Design the tilting housing for a quadcopter's nose camera. Origin on the tilt axis, x along it, y to the rear, in mm.

The camera is 19 x 19 and 16 deep, gives off 1 W, and its front face lies at y = -13 against a cover plate of 35 x 31, which is held by four 2.2 mm tapping screws on a 30 x 26 pattern. Four lips on the cover's back, one at the middle of each side, centre it: they are 17 long and 1.2 thick, and reach 1.4 into the housing, 0.15 from its walls. The camera must not rattle.

The housing turns between two cheeks, with faces at x = -22 and 18, and ahead of a wall at y = 21.5. It goes from 30 degrees up to 90 down. On the right a servo horn drives it: hub 6.4 across, arm 3.6 wide, pointing to the rear and reaching 8.8 from the axis, ending at x = 17.5. On the left a knurled brass sleeve, 5.7 over the crests, is pressed in from outside as far as x = -15.5, and the camera's lead comes out through it. Full sun, dry. 20,000 a year.

The wall behind sets the depth. With the back at y = 11, the rear corners swing at about 19 mm and clear the wall by 2.5 mm. Outside it matches the cover's 35 x 31 mm, with 2 mm walls.

ASA suits the sun. The box is moulded open at the front, with a slide on each side for the pivots. On the right a 3 mm deep seat takes the horn's hub and arm, so the torque goes through its shape. On the left a 13 mm boss reaches to 0.4 mm from the cheek. It gives the sleeve about 6 mm of grip in a 5.47 mm hole, where a 2 mm wall alone would give too little.

Ribs hold the camera with 0.24 mm of play on each side at its back; their draft widens this to 0.39 mm at their front ends. Behind it 6 mm remain for a foam pad that presses it against the cover. Six slots in the back let the heat out. The screw bosses are cored from behind to avoid sink marks.

The model, in CadQuery:

```python
"""Camera box."""

from math import radians, tan
import cadquery as cq

CORNERS = [(-1, -1), (1, -1), (1, 1), (-1, 1)]  # signs of x and z: low left, low right, top right, top left
DRAFT = 1
CORE_DRAFT = 0.6
RIB = 1.2
BLEND = 0.8
LEAN, CORE_LEAN = tan(radians(DRAFT)), tan(radians(CORE_DRAFT))
EDGE = 0.3
WEDGE_WALL = 1.8
LEFT_CHEEK = (-30.5, -22)
KNURL_HOLE = 5.47
BOX_W = 35
BOX_H = 31
BOX_Y = (-13, 11)
BOX_R = 2.5
BOX_WALL = 2
TRUNNION_D, TRUNNION_GAP, BOX_RIB, BOX_RIB_H = 13, 0.4, [(-14, -10), (10.2, -10), (10.2, -0.5), (8.8, -0.5), (8.8, -8.6), (-14, -8.6)], 0.5
FACE_SCREWS = (30, 26)
PILOT = 1.8
PILOT_DEPTH = 9
FACE_LIP = (17, 1.2, 1.4)
BOX_BOSS_D = 4.8
BOSS_CORE = 2.2
CAMERA_W, CAMERA_L, CAMERA_PLAY = 19, 16, 0.25  # micro camera, 19 mm body
NEST_RIB_AT, BOX_VENT, BOX_VENT_PITCH = 8, (1.8, 7), (3.4, 16)
HORN_D = 6.4
HORN_L = 3
HORN_REACH = 7
HORN_W = 3.6


def fourfold(x, y):
    return [(sx * x, sy * y) for sx, sy in CORNERS]


def centred(x, y, w, h, r=0):
    sketch = cq.Sketch().push([(x, y)]).rect(w, h).reset()
    return sketch.vertices().fillet(r).reset() if r else sketch


def rounded(x0, x1, y0, y1, r=0):
    return centred((x0 + x1) / 2, (y0 + y1) / 2, x1 - x0, y1 - y0, r)


def disc(x, y, d):
    return cq.Sketch().push([(x, y)]).circle(d / 2).reset()


def drafted(sketch, start, end, plane="XY", draft=DRAFT, blend=0):
    """A sketch extruded between two offsets of a plane. It narrows by the draft toward the end, whose edges are blended."""
    solid = cq.Workplane("XY").placeSketch(sketch).extrude(abs(end - start), taper=draft)
    if blend:
        solid = solid.faces(">Z").edges().fillet(blend)
    if end < start:
        solid = solid.mirror("XY")
    place = cq.Location(cq.Plane.named(plane)) * cq.Location((0, 0, start))
    return cq.Workplane(obj=solid.val().moved(place))


def horn_shape(play):
    """The horn's arm, seen along the tilt axis; it points to the rear."""
    half = HORN_W / 2 + play
    return rounded(0, HORN_REACH + half, -half, half).vertices(">X").fillet(half - 0.1).reset()


FACE_HOLES = fourfold(FACE_SCREWS[0] / 2, FACE_SCREWS[1] / 2)
BOX_PARTING = BOX_RIB[0][1]  # the box is widest at the front of its rib

(y0, y1), nest = BOX_Y, CAMERA_W / 2 + CAMERA_PLAY - CAMERA_L * CORE_LEAN / 2
back, pad = BOX_WALL / 2 - y1, HORN_D / 2 + RIB + EDGE
wall_x, wall_z, thick = (BOX_W - BOX_WALL) / 2, (BOX_H - BOX_WALL) / 2, RIB + 0.3

# shell with its trunnion and outer rib
shell = centred(0, 0, BOX_W, BOX_H, BOX_R)
box = drafted(shell, -BOX_PARTING, -y0, "XZ").union(drafted(shell, -BOX_PARTING, -y1, "XZ"))
box = box.union(drafted(disc(0, 0, TRUNNION_D), -wall_x, LEFT_CHEEK[1] + TRUNNION_GAP, "YZ"))
rib = (
    cq.Workplane(cq.Plane(origin=(0, BOX_PARTING, BOX_H / 2), xDir=(1, 0, 0), normal=(0, LEAN, 1)))
    .polyline([(x, y - BOX_PARTING) for x, y in BOX_RIB])
    .close()
    .extrude(BOX_RIB_H, both=True)
)
box = box.union(rib)
room = centred(0, 0, BOX_W - 2 * BOX_WALL, BOX_H - 2 * BOX_WALL, 1.5)
box = box.cut(drafted(room, -y0, BOX_WALL - y1, "XZ", blend=BLEND))

# ribs that nest the camera, and a screw boss, in each corner
rib_end = -y0 - FACE_LIP[2] - EDGE
side_rib = centred((nest + wall_x) / 2, NEST_RIB_AT, wall_x - nest, thick)
top_rib = centred(NEST_RIB_AT, (nest + wall_z) / 2, thick, wall_z - nest)
x, z = (FACE_SCREWS[0] - BOX_BOSS_D) / 2, (FACE_SCREWS[1] - BOX_BOSS_D) / 2
boss = (
    rounded(x, wall_x, z, wall_z)
    .vertices("<X and <Y")
    .fillet(BOX_BOSS_D / 2)
    .reset()
    .vertices(">X and >Y")
    .fillet(1.5)
    .reset()
)
corner = (
    drafted(side_rib, back, rib_end, "XZ", CORE_DRAFT)
    .union(drafted(top_rib, back, rib_end, "XZ", CORE_DRAFT))
    .union(drafted(boss, back, -y0, "XZ", CORE_DRAFT))
)
box = box.union(corner.mirror("YZ", union=True).mirror("XY", union=True))

# pad behind the horn's seat
box = box.union(drafted(rounded(BOX_W / 2 - HORN_L - WEDGE_WALL, wall_x, -pad, pad, 0.8), back, pad, "XZ", CORE_DRAFT))

for seat in (disc(0, 0, HORN_D + 0.3), horn_shape(0.15)):
    box = box.cut(drafted(seat, BOX_W / 2, BOX_W / 2 - HORN_L, "YZ"))
sleeve_hole = (
    cq.Workplane("YZ", origin=(LEFT_CHEEK[1], 0, 0))
    .circle(KNURL_HOLE / 2)
    .extrude(-LEFT_CHEEK[1] - CAMERA_W / 2)
)
box = box.cut(sleeve_hole)

pilot_end = -y0 - PILOT_DEPTH
for x, z in FACE_HOLES:
    box = box.cut(drafted(disc(x, z, PILOT + 0.05), -y0, pilot_end, "XZ", CORE_DRAFT))
    # From behind, up to the pilots.
    box = box.cut(drafted(disc(x, z, BOSS_CORE), -y1, pilot_end, "XZ", CORE_DRAFT))

# air comes in low and leaves high
vent = drafted(centred(0, 0, *BOX_VENT, 0.8), -y1, BOX_WALL - y1, "XZ", 3 * DRAFT)
for i in (-1, 0, 1):
    for j in (-0.5, 0.5):
        box = box.cut(vent.translate((i * BOX_VENT_PITCH[0], 0, j * BOX_VENT_PITCH[1])))

result = box
```
